The wrist of a palletizing robot hangs on the forearm's tip by this pin, 150 a year. Distances count from the tip's middle plane. Two taper-roller bearings of Ø100 mm bore lie at 35 to 60 mm on each side, with a loose spacer between them. Steel sleeves of Ø100 mm bore follow, from 60 to 130 mm, in the wrist's two ears, which begin at 83 mm; the near ear's face is at 130 mm, the far ear's at 127 mm. A nut M95 x 2, 17 mm long, bears on the far sleeve and clamps the bearings onto the spacer, which is ground to set them. On the near ear a screwed ring, with a recess of Ø122.2 x 4.8 mm and a hole of Ø95.2 mm, has to stop the pin from turning, with a 4 mm dowel at a radius of 55 mm. Grease arrives at 96 mm on both sides and is needed between the bearings. The pin takes about 19 kN across and a twist of up to 6 kN m about the upright axis.

The twist rules: over ears about 213 mm apart it is 28 kN at each, and with half of the cross load some 38 kN bend the pin 59 mm from a bearing. On Ø100 mm with a 70 mm hole that is only about 30 MPa, so the hole costs little and takes nearly 9 kg off the arm's end. The pin is turned from 42CrMo4 and ground to Ø99.98 mm.

Its collar, Ø122 x 5 mm, is 0.2 mm thicker than the ring's recess, so the ring's screws clamp it; a dowel hole keys the two. The ground shank ends at 125 mm on the far side, 5 mm inside the sleeve, so the nut always meets the sleeve first and can draw the bearings together.

Three shallow grooves, at the middle and at 96 mm on both sides, are joined by a milled slot 6 mm wide, which leads the grease under the bearings.

The model, in build123d:

```python
"""Wrist pin."""

import math
from typing import NamedTuple
from build123d import *

def spot(r, angle, at=(0, 0)):
    return (at[0] + r * math.cos(math.radians(angle)), at[1] + r * math.sin(math.radians(angle)))


def ring(r, count, first=0, at=(0, 0)):
    return [spot(r, first + 360 * k / count, at) for k in range(count)]


def on_z(z, spots):
    return [(x, y, z) for x, y in spots]


class Cut(NamedTuple):
    """A machined feature, repeated at its places.

    face: a flat of diameter d round an island of diameter other; depth is the stock above it.
    seat: a bore with a lead-in. spigot: a shaft with a lead-in, cleared out to the diameter other.
    bore, drill, ream: plain holes. tap: depth is the thread's, and other its pitch if it is fine.
    groove: round a spigot, with the root d. notch: a cone of 90 degrees, relieved at its tip.
    flank: an upright flat, d wide and other high, that the side of an end mill cuts, which comes from up; depth is its stock.
    """
    kind: str
    places: list
    into: tuple
    d: float
    depth: float
    other: float = 0
    up: tuple = None


NY = (0, -1, 0)
PZ = (0, 0, 1)
NZ = (0, 0, -1)
PITCH = {4: 0.7, 5: 0.8, 6: 1, 8: 1.25, 10: 1.5, 12: 1.75, 16: 2, 20: 2.5, 24: 3}
DRAFT, STOCK, LEAD_IN = 1.5, 4, 1
PIN_D = 50
JOURNAL_D = 58
WRIST_BEARING = (100, 140, 25)
CYLINDER_BEARING = (70, 110, 54)
PIVOT_BEARING = (75, 115, 40)
EAR_OUT = 130
GREASE_SLOT = 6
WRIST_NIPPLE_Z = 96
ROD_PIN_R, JOURNAL_R, WRIST_PIN_R, EYE_PIN_R, PIVOT_PIN_R = (d / 2 - 0.01 for d in (PIN_D, JOURNAL_D, WRIST_BEARING[0], CYLINDER_BEARING[0], PIVOT_BEARING[0]))  # ground
WRIST_COLLAR, LOCK_NUT, WRIST_PIN_END = (122, 5), (95, 125, 17), -EAR_OUT - 20
WRIST_PIN = [(35, EAR_OUT + 7, 1), (47.5, EAR_OUT + 7, 0.5), (47.5, EAR_OUT + WRIST_COLLAR[1]), (WRIST_COLLAR[0] / 2, EAR_OUT + WRIST_COLLAR[1], 0.5), (WRIST_COLLAR[0] / 2, EAR_OUT, 0.5), (WRIST_PIN_R, EAR_OUT),
             (WRIST_PIN_R, 5 - EAR_OUT, 1), (LOCK_NUT[0] / 2, 5 - EAR_OUT), (LOCK_NUT[0] / 2, WRIST_PIN_END, 1.5), (35, WRIST_PIN_END, 1)]
WRIST_PIN_GROOVES = [(WRIST_PIN_R - 1, z - 3, z + 3) for z in (WRIST_NIPPLE_Z, 0, -WRIST_NIPPLE_Z)] + [(LOCK_NUT[0] / 2 - 1.5, 1 - EAR_OUT, 5 - EAR_OUT)]  # three for grease, and the thread's relief
WRIST_PIN_SLOT = [(0, -48, side * (WRIST_NIPPLE_Z - 1)) for side in (1, -1)]
COLLAR_DOWEL = spot(55, 15)
WRIST_PIN_HOLES = [Cut("tap", on_z(EAR_OUT + 7, ring(41.5, 6, 15)), NZ, 6, 12), Cut("ream", on_z(EAR_OUT + WRIST_COLLAR[1], [COLLAR_DOWEL]), NZ, 4, WRIST_COLLAR[1] + 1)]


def outline(*nodes):
    """A face, counter-clockwise through corners (x, y, rounding) and round hubs."""
    spots = [Vector(n[0], n[1]) for n in nodes]
    radii = [n[2] if len(n) == 4 else 0 for n in nodes]
    runs = []
    for k in range(len(nodes)):
        j = (k + 1) % len(nodes)
        span = spots[j] - spots[k]
        way = span.normalized().rotate(Axis.Z, -math.degrees(math.asin((radii[j] - radii[k]) / span.length)))
        out = Vector(way.Y, -way.X)
        runs.append([spots[k] + out * radii[k], spots[j] + out * radii[j], way])
    for k, node in enumerate(nodes):
        if len(node) == 3:
            back = node[2] * math.tan(math.radians(runs[k - 1][2].get_angle(runs[k][2])) / 2)
            runs[k - 1][1] -= runs[k - 1][2] * back
            runs[k][0] += runs[k][2] * back
    edges = []
    for k, (start, end, way) in enumerate(runs):
        assert (end - start).dot(way) > 0, f"no room for the rounding after {nodes[k]}"
        if (start - runs[k - 1][1]).length > 1e-6:
            edges.append(Edge.make_tangent_arc(runs[k - 1][1], runs[k - 1][2], start))
        edges.append(Edge.make_line(start, end))
    return Face(Wire(edges))


def oblong(at, length, width, r, angle=0):
    corners = [(x * length / 2, y * width / 2, r) for x, y in ((-1, -1), (1, -1), (1, 1), (-1, 1))]
    return Pos(*at) * Rot(0, 0, angle) * outline(*corners)


def slab(face, z0, mid, z1, edge=0, draft=DRAFT):
    """The face at the level mid, drawn with draft down to z0 and up to z1, where its edges are rounded."""
    ends = [z for z in (z0, z1) if z != mid]
    with BuildPart() as part:
        for z in ends:
            level = Pos(0, 0, mid) * face
            extrude(level if (z > mid) == (level.normal_at().Z > 0) else -level, abs(z - mid), taper=draft)
        if edge:
            fillet([e for e in part.edges() if any(abs((e @ t).Z - z) < 0.01 for z in ends for t in (0.5,))], edge)
    return part.part


def prism(face, z0, z1):
    return slab(face, z0, z0, z1, draft=0)


def chamfered(section):
    points = []
    for k, (r, z, *edge) in enumerate(section):
        for other in (section[k - 1], section[(k + 1) % len(section)]) if edge else [None]:
            share = edge[0] / math.dist(other[:2], (r, z)) if edge else 0
            points.append((r + (other[0] - r) * share, z + (other[1] - z) * share) if edge else (r, z))
    return points


def turned(section, at=(0, 0)):
    """A half section (radius, z, chamfer) revolved about z."""
    with BuildPart() as part:
        with BuildSketch(Plane.XZ):
            with BuildLine():
                Polyline(*chamfered(section), close=True)
            make_face()
        revolve(axis=Axis.Z)
    return Pos(*at) * part.part


def band(r0, r1, z0, z1, at=(0, 0)):
    return turned([(r0, z0), (r1, z0), (r1, z1), (r0, z1)], at)


def pitch_of(cut):
    return cut.other or PITCH[cut.d]


def taken_by(cut):
    """What a machined feature takes away, at each of its places."""
    if cut.kind == "flank":
        return [Plane(p, x_dir=cut.up, z_dir=-Vector(cut.into)) * prism(oblong((0, 0), cut.other, cut.d, 0), 0, cut.depth + 2) for p in cut.places]
    r, deep = cut.d / 2, cut.depth + (2 * pitch_of(cut) if cut.kind == "tap" else 0)
    tool = turned({
        "face": [(cut.other / 2, 0), (r, 0), (r, deep + 1), (cut.other / 2, deep + 1)],
        "seat": [(0, -deep), (r, -deep), (r, -LEAD_IN), (r + LEAD_IN, 0), (r + LEAD_IN, STOCK), (0, STOCK)],
        "spigot": [(r, -deep), (cut.other / 2, -deep), (cut.other / 2, STOCK), (r - LEAD_IN, STOCK), (r - LEAD_IN, 0), (r, -LEAD_IN)],
        "bore": [(0, -deep), (r, -deep), (r, 0), (0, 0)],
        "groove": [(r, -deep), (r + STOCK, -deep), (r + STOCK, 0), (r, 0)],
        "notch": [(0, -deep), (1, -deep), (1, 1 - r), (r + 0.5, 0.5), (0, 0.5)],
    }.get(cut.kind, [(0, -deep), (r, -deep), (r, 2), (0, 2)]))
    return [Plane(p, z_dir=-Vector(cut.into)) * tool for p in cut.places]


def machine(*cuts):
    """Takes machined features from the part that is being built."""
    add([tool for cut in cuts for tool in taken_by(cut)], mode=Mode.SUBTRACT)


def grooved(section, *grooves):
    with BuildPart() as part:
        add(turned(section))
        add([band(r, 200, z0, z1) for r, z0, z1 in grooves], mode=Mode.SUBTRACT)
    return part.part


def grease_slot(start, end, way):
    """A milled slot between two places on its floor, open toward the way."""
    with BuildPart() as part:
        with BuildSketch(Plane((Vector(start) + Vector(end)) / 2, x_dir=PZ, z_dir=way)):
            SlotCenterToCenter(math.dist(start, end), GREASE_SLOT)
        extrude(amount=GREASE_SLOT)
    return part.part


with BuildPart() as part:
    add(grooved(WRIST_PIN, *WRIST_PIN_GROOVES))
    machine(*WRIST_PIN_HOLES)
    add(grease_slot(*WRIST_PIN_SLOT, NY), mode=Mode.SUBTRACT)

result = part.part
```
